- Carries one end of a toothed track wheel in a ball bearing, on a robot that crawls down wet facades.
- Wheel: aluminium, 14 mm bore with a 5 mm wide keyway along its whole length. On driven wheels a motor shaft fills the bore to within 23 mm of this face.
- Bearing: 6002, bore 15 mm, 9 mm wide, inner ring 20.4 mm outside. It starts 5 mm from the wheel's face.
- At most hubs a cap on the bearing's far side is held by an axial M5 screw, which must clamp the inner ring.
- Load: 450 N radially at the bearing.
- The axle turns with the wheel, at about 54 rpm, in wash water.
- 360 a year.

One turned piece does three jobs along its length: it grips the wheel, spaces the bearing and carries it. Stainless 304 suits the wet hub.

The wheel seat is 14.04 mm in a 14 mm bore, knurled and pressed 18 mm deep, which stays clear of the motor shaft. A collar 5 mm long fills the space to the bearing. At 18.5 mm across it touches only the inner ring.

The bearing seat is 15.01 mm and ends 0.2 mm short of the bearing's far face. The cap therefore clamps the ring against the collar, not the axle's end. The end is tapped M5, 11 mm deep.

Bending is greatest at the wheel's face, 9.5 mm from the bearing's middle: 450 x 9.5 / (π x 14³ / 32) = 16 MPa. The second end is turned in a collet on the bearing seat, so both seats run true.

CAD program (CadQuery, mm):

```python
"""Stub axle. Z runs from its end inside the wheel toward the bearing; the wheel's face is at z = 18."""

import cadquery as cq

PITCH = {3: 0.5, 4: 0.7, 5: 0.8, 6: 1, 8: 1.25, 10: 1.5, 12: 1.75}
LEAD = 0.5  # lead-in chamfer
TRACK_GAP = 61
WHEEL_WIDTH = 51
WHEEL_BORE = 14
COLLAR = (TRACK_GAP - WHEEL_WIDTH) / 2
STUB_GRIP = 18
BEARING_BORE = 15
BEARING_WIDTH = 9


def tap(body, face, size, depth):
    """A blind thread, with its core hole three pitches deeper."""
    body = body.faces(face).workplane(centerOption="ProjectedOrigin", origin=(0, 0, 0)).hole(size, depth)
    return (
        body.faces(face)
        .workplane(centerOption="ProjectedOrigin", origin=(0, 0, 0))
        .hole(round(size - PITCH[size], 1), depth + 3 * PITCH[size])
    )


def turned(outside):
    """A body of revolution from a (radius, z) list that rises in z."""
    return (
        cq.Workplane("XZ")
        .polyline([(0, outside[0][1]), *outside, (0, outside[-1][1])])
        .close()
        .revolve(360, (0, 0, 0), (0, 1, 0))
    )


STUB_LENGTH = STUB_GRIP + COLLAR + BEARING_WIDTH - 0.2  # the wheel's seat is knurled
STUB_AXLE = [(WHEEL_BORE / 2 - LEAD, 0), (WHEEL_BORE / 2 + 0.02, 1), (WHEEL_BORE / 2 + 0.02, STUB_GRIP), (9.25, STUB_GRIP), (9.25, STUB_GRIP + COLLAR),
             (BEARING_BORE / 2 + 0.005, STUB_GRIP + COLLAR), (BEARING_BORE / 2 + 0.005, STUB_LENGTH - LEAD), (BEARING_BORE / 2 - LEAD, STUB_LENGTH)]


def make_stub_axle():
    return tap(turned(STUB_AXLE), ">Z", 5, 11)


result = make_stub_axle()
```
